Inside the hollow nose of a gripper's body, a support must reach down and meet the moulding, so that its far end seats at the right height. The roof of the hollow is flat, and the moulding's surface lies 64 mm below it, parallel to it. Two M5 screws come down through the roof, 54 mm apart, and enter the part by 11 mm and 13.5 mm. The hollow's wall comes as close as 12 mm to the line between the screws, and it runs into the roof with a radius of 8.5 mm. The moulding presses up with 100 N at most and mustn't be scratched. Build quantity: six a year.

A tall, narrow wall of acetal fits the room: 64 mm high, 13 mm thick and 67 mm long, with round ends about the two screws. It is the same section all the way down, so the mill only has to follow one outline. The sole has about 835 mm², and 100 N on it is only 0.12 MPa.

With 6.5 mm on each side of the screw line, the pad stands 5.5 mm from the wall at the closest place. That is inside the roof's 8.5 mm radius, where a sharp top edge would foul and tilt the pad. So the top edge is bevelled 2.5 mm all round.

The screws run in brass M5 inserts, 10 mm long, in holes 15 mm deep, which leaves room below for the longer screw. Each hole has 3.5 mm of plastic beside it below the bevel, but only 1 mm at its mouth, where the bevel takes 2.5 mm away. So 7.5 mm of each insert's length sits in the full wall, one and a half times the screw's diameter, and only that length should be counted on for grip.

The part in CadQuery (millimetres):

```python
"""Nose pad."""

import cadquery as cq

M5 = 5
INSERT = {M5: (6, 10, 15)}  # brass heat-set inserts: hole, length, depth of the hole
NOSE_SPAN = 54
NOSE_PAD_H, NOSE_PAD_W, NOSE_PAD_BEVEL = 64, 13, 2.5


def insert_hole(wp, d):
    hole, _, depth = INSERT[d]
    return wp.hole(hole, depth)


pad = (  # inside the nose
    cq.Workplane("XY")
    .center(NOSE_SPAN / 2, 0)
    .slot2D(NOSE_SPAN + NOSE_PAD_W, NOSE_PAD_W)
    .extrude(-NOSE_PAD_H)
    .faces(">Z")
    .edges()
    .chamfer(NOSE_PAD_BEVEL)
)
pad = insert_hole(
    pad.faces(">Z").workplane(origin=(0, 0, 0)).pushPoints([(0, 0), (NOSE_SPAN, 0)]), M5
)

result = pad
```
